In a small air cylinder, a hardened 7.95 mm stem passes through the floor to drive a mechanism below. This part guides the stem and houses its seal. Heights are from the cylinder floor.

- It is pressed from above into a 12 mm hole in aluminium, through a wall that ends at -4 mm.
- The stem slides 6 mm at up to 300 mm/s. Its driven head comes up to -4.5 mm.
- Seal: O-ring 7.5 x 1.5 mm, dropped in from above.
- A cap with a 14 mm bore, 2.8 mm skirt and 0.8 mm top is pressed over it to shut the seal in.
- The piston's hollow, 17 mm across, comes down to 4.3 mm.
- Side load from the stem: up to 2,250 N, occasionally, at 8 bar.
- Greased at assembly. 3,000 a year.

A hard stem under high side load wants a bronze partner, so this is turned from phosphor bronze. The 12.04 mm foot is 3.8 mm long and stops 0.2 mm short of the wall's lower face. A shoulder sets its depth.

The head is 14.04 mm across, to grip the cap, and 3.2 mm high; with the cap it ends 0.3 mm below the piston's hollow. The seal's seat is a plain counterbore, 10.4 mm wide and 2 mm deep. It leaves (10.4 - 7.95) / 2 = 1.225 mm for the 1.5 mm cord, an 18% squeeze, and needs no internal groove.

Below the seat 4.7 mm of bore carries the stem: 2,250 / (7.95 x 4.7) = 60 MPa. That is high, and acceptable only because the load is occasional. Pressing in closes the 8 mm bore by about 0.02 mm, leaving 0.03 mm of clearance.

The model, in build123d:

```python
"""Stem bush. Guides the stem, takes its side load and houses its seal; heights count from the cylinder floor"""

from build123d import *

SINK = 0.3  # edge chamfer, inside and out
STEM = 8
BUSH_SEAT, BUSH_FOOT, BUSH_HEAD_D, BUSH_HEAD = 12, 3.8, 14, 3.2
PRESS = 0.04  # interference; in the housing it closes the bush's bore by 0.02
SEAL_SEAT_D = 10.4
SEAL_SEAT_DEPTH = 2

foot, head, bore, seat = (BUSH_SEAT + PRESS) / 2, (BUSH_HEAD_D + PRESS) / 2, STEM / 2, SEAL_SEAT_D / 2
floor = BUSH_HEAD - SEAL_SEAT_DEPTH
with BuildPart() as bush:
    with BuildSketch(Plane.XZ):
        Polygon((bore + SINK, -BUSH_FOOT), (foot - SINK, -BUSH_FOOT), (foot, SINK - BUSH_FOOT), (foot, 0), (head, 0), (head, BUSH_HEAD - SINK), (head - SINK, BUSH_HEAD),
                (seat + SINK, BUSH_HEAD), (seat, BUSH_HEAD - SINK), (seat, floor), (bore, floor), (bore, SINK - BUSH_FOOT), align=None)
    revolve(axis=Axis.Z)

result = bush.part
```
